Carry a drone motor's magnets round its stator, and drive the propeller. Heights are from the motor's mounting face, on its axis.

- Shaft: ground seat 6.03 mm h6, which ends at 19.2; a collar's upper face at 13.6. The propeller sits at 20, on a face at least 12 mm across.
- Steel ring: bore 30.7 mm H6, outside 33.2 mm, top at 18. It is glued on.
- Fourteen magnets, 5.2 mm wide, lie in the ring's bore from 8 to 15 and must be evenly spaced.
- Stator: 28 mm across, top at 15; its coils rise to 16.4 inside radius 13.
- Bearing tube: 12 mm bore, 14 mm outside, top at 15.

Peak torque is at most 0.31 N m at 21,500 rpm. Thrust goes into the shaft. The propeller's lock nut drags with up to 1.6 N m while the user holds this part. The coils need cooling air. Air is at -20 to 50 °C; 4,000 a year.

Everything here depends on running true, so the spigot for the ring and the shaft's bore are turned in one chucking, from 7075 bar. Milling and a last turning of the crown follow, then black anodising with the bore plugged: the film would narrow it by about 0.01 mm and tighten the press by as much.

The lock nut's drag sets the shaft joint. A 6 mm H6 bore on the 6.03 mm seat gives 0.013 to 0.030 mm of press. With a friction of 0.1, I estimate that the least press holds 1.4 N m at 50 °C. That is 0.2 N m short, so the shaft is pressed in with high-strength retaining compound, on degreased metal. Over the 100 mm² of grip, 3 mm from the axis, the compound has to add 0.7 MPa of shear; such compounds are rated at over 15 MPa on steel, and a tenth of that would do here. It cures fully before a propeller goes on, and a test must confirm the joint. The 10 mm hub reaches down into the bearing tube to the collar, which makes it 6.4 mm long without raising the motor. The bore's 0.3 mm lead-in and the seat's end at 19.2 leave 5.3 mm of grip.

The spigot ends in a comb. Fourteen slots, 5.3 mm wide, space the magnets and stop them at the right height, so no gluing jig is needed. The fingers are 1 mm thick and pass the stator at 0.35 mm.

The roof clears the coils by 0.5 mm. Six windows let air through and leave spokes about 2.5 mm wide. Torque is their main load, and the lock nut gives the most: 1.6 N m at their inner ends, 8 mm out, is 200 N, or 33 N on each of the six. Even as a cantilever 6 mm long and 2.2 mm thick, a spoke sees under 90 MPa, and 7075-T6 yields at about 500 MPa.

The part in CadQuery (millimetres):

```python
"""Motor bell. The spigot ends in a comb: each magnet stands on the floor of a slot, between two fingers."""

import cadquery as cq

BEARING_BORE = 6  # the shaft's 6.03 mm seat is pressed in with retaining compound
BEARING_W = 4
BEARING_Z = (1, 9)
STATOR_H = 7
STATOR_Z = 8
POLES = 14
COMB_SLOT = 5.3
RING_D = 33.2
RING_Z = 7.5
RING_H = 10.5
RING_WALL = 1.25  # carries the magnets' flux from pole to pole at under 1.7 T
SPIGOT_WALL = 1  # the comb's fingers pass the stator further out than the magnets do
BELL_RIM, BELL_SEAT_Z, BELL_SEAT_D, BELL_ROOF_Z, BELL_WINDOWS = 1, 20, 13, 16.9, 6
BELL_WINDOW = [(7.3, -2.8, 1.6), (12.9, -6, 1.6), (14.4, 0, 10), (12.9, 6, 1.6), (7.3, 2.8, 1.6)]
BELL_HUB_D, GLUE_GAP = 10, 0.02  # the hub reaches down into the base's tube
COLLAR_T = 0.6
STATOR_TOP = STATOR_Z + STATOR_H
RING_BORE = RING_D - 2 * RING_WALL
COLLAR_Z = BEARING_Z[1] + BEARING_W
BELL_FOOT = COLLAR_Z + COLLAR_T

LEAD_IN = 0.3
RING_TOP = RING_Z + RING_H
SPIGOT_D = RING_BORE - GLUE_GAP
BELL_TOP = [(BELL_SEAT_D / 2, BELL_SEAT_Z), (BELL_SEAT_D / 2 + 0.5, BELL_SEAT_Z - 0.5), (RING_D / 2 - 0.3, RING_TOP + BELL_RIM), (RING_D / 2, RING_TOP + BELL_RIM - 0.3), (RING_D / 2, RING_TOP)]
BELL_SPIGOT = [(SPIGOT_D / 2 - LEAD_IN, BELL_FOOT), (SPIGOT_D / 2, BELL_FOOT + LEAD_IN), (SPIGOT_D / 2, RING_TOP)]
BELL_SKIRT_D = RING_BORE - 2 * SPIGOT_WALL

inside = [(BELL_SKIRT_D / 2, BELL_FOOT), (BELL_SKIRT_D / 2, BELL_ROOF_Z), (BELL_HUB_D / 2, BELL_ROOF_Z), (BELL_HUB_D / 2, BELL_FOOT),
          (BEARING_BORE / 2 + LEAD_IN, BELL_FOOT), (BEARING_BORE / 2, BELL_FOOT + LEAD_IN), (BEARING_BORE / 2, BELL_SEAT_Z)]
bell = (
    cq.Workplane("XZ")
    .polyline(BELL_TOP + BELL_SPIGOT[::-1] + inside)
    .close()
    .revolve(360, (0, 0), (0, 1))
)

window = (
    cq.Workplane("XY")
    .polyline([(x, y) for x, y, _ in BELL_WINDOW])
    .close()
    .extrude(BELL_SEAT_Z)
    .edges("|Z and (not >X)")
    .fillet(BELL_WINDOW[0][2])
    .edges("|Z and >X")
    .fillet(BELL_WINDOW[2][2])
)
for k in range(BELL_WINDOWS):
    bell = bell.cut(window.rotate((0, 0, 0), (0, 0, 1), k * 360 / BELL_WINDOWS))

comb = (
    cq.Workplane("XY")
    .workplane(offset=BELL_FOOT)
    .polarArray(BELL_SKIRT_D / 2, 0, 360, POLES)
    .rect(3, COMB_SLOT)
    .extrude(STATOR_TOP - BELL_FOOT)
)

result = bell.cut(comb)
```
